Along the side of a gantry's base lies a cable chain 80 mm wide and 35 mm high, and two of these, end to end, support 2,000 mm of its lower run; 120 are needed a year. With the datum at the base's side face, 4 mm above its underside, and at mid-length of the piece, the base offers M5 slot nuts at any y on z 15 and an earth screw M4 at y −430, z 27. Anodising insulates, so under this screw's head goes a serrated earth lug on the front piece and a toothed washer on the rear one, which bite through to the metal. The chain runs from 8 to 88 mm out from the base; its fixed end takes two M4 from below at y −450, and a cable socket two more at y −478, each pair 20 and 76 mm out. Chain and cables weigh on it with some 50 N, and dust and chips fall in.

A long, lightly loaded channel is a natural sheet part: 2 mm 5052-H32, which bends without cracking at an inside radius of one thickness, laser-cut with all its holes and then anodised.

The back leg is 33 mm high, so it reaches the earth screw at z 27, and five M5 screws at 200 mm pitch hold it to the base. The floor runs out under the chain, and a 12 mm lip stiffens its free edge and keeps the links from wandering off. Between chain and lip there are 3 mm, and between chain and back leg 6 mm.

Each piece is 1,000 mm long, half the run. Both halves have the same holes, so there is one part to stock; the rear one simply leaves the chain and socket holes empty.

The part in build123d (millimetres):

```python
"""Wide tray."""

from typing import NamedTuple
from build123d import *

SIDE_SLOT_Z = 19
DOWEL_D = 6
DOWEL_PLAY, DOWEL_SLOT_BAND = 1, 0.03  # a dowel's room each way along its slot, and plus or minus on the slot's width
DOWEL_SLOT_W = DOWEL_D + DOWEL_SLOT_BAND  # never tighter than the reamed hole beside it
POWER_D = 6.5
ENCODER_D = 6
BRAKE_D = 5
SIGNAL_D = 4
EARTH_D = 2.8
TRAY_EARTH = (-430, 31)


class Chain(NamedTuple):
    pitch: float
    height: float
    width: float
    radius: float
    links: int
    end: float  # length of an end link
    lead: float  # how far the towed pivot stands ahead of the fixed one
    wall: float  # of an end link
    floor: float  # of an end link
    lanes: tuple  # each cable's place across and up, and its diameter
    screw_rows: tuple = (0,)  # in the sides of an end link


def side_by_side(pitch, high, *sizes, middle=0):
    return tuple((middle + (i - (len(sizes) - 1) / 2) * pitch, high, d) for i, d in enumerate(sizes))


OUTER_CABLES, INNER_CABLES = (POWER_D, ENCODER_D, POWER_D, ENCODER_D), (BRAKE_D, SIGNAL_D, SIGNAL_D, SIGNAL_D)
LANE, OUTER_LAYER, INNER_LAYER = 8, -4, 3.5  # the shelves between the layers are left undrawn
LEFT_CHAIN = Chain(42, 35, 80, 58, 50, 50, 402, 8, 8, (*side_by_side(LANE, OUTER_LAYER, SIGNAL_D, EARTH_D, ENCODER_D, POWER_D, *OUTER_CABLES),
                                                       *side_by_side(LANE, INNER_LAYER, *INNER_CABLES, middle=2 * LANE)))
END_SCREWS = (8, 22)
SOCKET_Y, SOCKET_L = -315, 24
SHEET_T, TRAY_Z, TRAY_BACK, TRAY_LIP, TRAY_ROOM, TRAY_FRONT = 2, 4, 33, 12, 5, -325
TRAY_L, TRAY_SCREW_PITCH = 1000, 200  # two trays end to end on each base
TOW_T = 8
DOWN = (0, 0, -1)
LEFT = (-1, 0, 0)
FRONT = (0, -1, 0)
BOTH = (-1, 1)
THREAD_PITCH = {3: 0.5, 4: 0.7, 5: 0.8, 6: 1, 8: 1.25}
TAP_DRILL = {3: 2.5, 4: 3.3, 5: 4.2, 6: 5, 8: 6.8}
CLEARANCE = {3: 3.4, 4: 4.5, 5: 5.5, 6: 6.6, 8: 9}


class Holes(NamedTuple):
    """Like holes in one face: tapped, reamed or drilled, the last with a counterbore if sink is given."""
    kind: str
    d: float
    side: tuple
    points: list
    depth: float
    through: bool = True
    sink: float = 0
    sink_d: float = 0
    slot: tuple = ()  # middle of the dowel slot that goes with a reamed hole

    @property
    def pilot_depth(self):
        return self.depth if self.through or self.kind == "drill" else self.depth + (3 * THREAD_PITCH[self.d] if self.kind == "tap" else 1)

    @property
    def pilot_d(self):
        return TAP_DRILL[self.d] if self.kind == "tap" else round(self.d - 0.2, 1)


def plain(d, side, points, depth, through=True):
    return Holes("drill", d, side, points, depth, through)


def clear(size, side, points, depth):
    return plain(CLEARANCE[size], side, points, depth)


def drill(*groups):
    for g in groups:
        with Locations(*[Plane(p, z_dir=g.side).location for p in g.points]):
            if g.sink:
                CounterBoreHole(g.d / 2, g.sink_d / 2, g.sink, g.depth)
            else:
                Hole(g.d / 2, g.depth)
            if g.kind != "drill" and not g.through:
                Hole(g.pilot_d / 2, g.pilot_depth)
        if g.slot:
            with BuildSketch(Plane(g.slot, x_dir=Vector(g.slot) - Vector(g.points[0]), z_dir=g.side)) as slot:
                SlotCenterToCenter(2 * DOWEL_PLAY, DOWEL_SLOT_W)
            extrude(slot.sketch, -g.depth, mode=Mode.SUBTRACT)


def grid(dx, dy, z, x=0, y=0):
    """The corners of a rectangle about x, y; two points if one side is 0."""
    return sorted({(x + i * dx / 2, y + j * dy / 2, z) for i in BOTH for j in BOTH})


def row(count, pitch, middle=0):
    return [middle + (i - (count - 1) / 2) * pitch for i in range(count)]


def area(points, mode=Mode.ADD):
    turn = sum(a[0] * b[1] - a[1] * b[0] for a, b in zip(points, [*points[1:], points[0]]))
    Polygon(*(points if turn > 0 else points[::-1]), align=None, mode=mode)


def corner(sketch, point):
    return sketch.vertices().sort_by_distance((*point, 0))[0]


def run_along_y(section, length, mode=Mode.ADD):
    extrude(Plane.XZ.offset(-length / 2) * section, length, dir=FRONT, mode=mode)


class Folded(NamedTuple):
    """A sheet piece: its middle line in x and z, with square bends of one thickness' radius, its length along y, and its holes."""
    line: list
    t: float
    length: float
    holes: dict


def folded_section(sheet):
    line = [Vector(*p) for p in sheet.line]
    ways = [(b - a).normalized() for a, b in zip(line, line[1:])]
    lefts = [Vector(-w.Y, w.X) * sheet.t / 2 for w in ways]
    shifts = [lefts[0], *[a + b for a, b in zip(lefts, lefts[1:])], lefts[-1]]
    sides = {s: [tuple(p + shift * s)[:2] for p, shift in zip(line, shifts)] for s in BOTH}
    with BuildSketch() as section:
        area(sides[-1] + sides[1][::-1])
        for i, (a, b) in enumerate(zip(ways, ways[1:]), 1):
            inside = 1 if a.cross(b).Z > 0 else -1
            fillet(corner(section, sides[inside][i]), sheet.t)
            fillet(corner(section, sides[-inside][i]), 2 * sheet.t)
    return section.sketch


HALF_T = SHEET_T / 2


def base_tray(c):
    """x = 0 is the base's side."""
    out, socket = HALF_T - TOW_T - c.width - TRAY_ROOM, SOCKET_Y - TRAY_FRONT - TRAY_L / 2
    holes = {"base": clear(5, LEFT, [(-SHEET_T, y, SIDE_SLOT_Z - TRAY_Z) for y in row(TRAY_L // TRAY_SCREW_PITCH, TRAY_SCREW_PITCH)], SHEET_T),
             "earth": clear(4, LEFT, [(-SHEET_T, TRAY_EARTH[0], TRAY_EARTH[1] - TRAY_Z)], SHEET_T)}
    for name, y in (("socket", socket + SOCKET_L / 2), ("chain", socket + SOCKET_L + 1 + sum(END_SCREWS) / 2)):
        holes[name] = clear(4, DOWN, grid(c.width - 24, 0, 0, -TOW_T - c.width / 2, y), SHEET_T)
    return Folded([(-HALF_T, TRAY_BACK), (-HALF_T, HALF_T), (out, HALF_T), (out, TRAY_LIP)], SHEET_T, TRAY_L, holes)


WIDE_TRAY = base_tray(LEFT_CHAIN)
sheet = WIDE_TRAY

with BuildPart() as p:
    run_along_y(folded_section(sheet), sheet.length)
    drill(*sheet.holes.values())

result = p.part
```
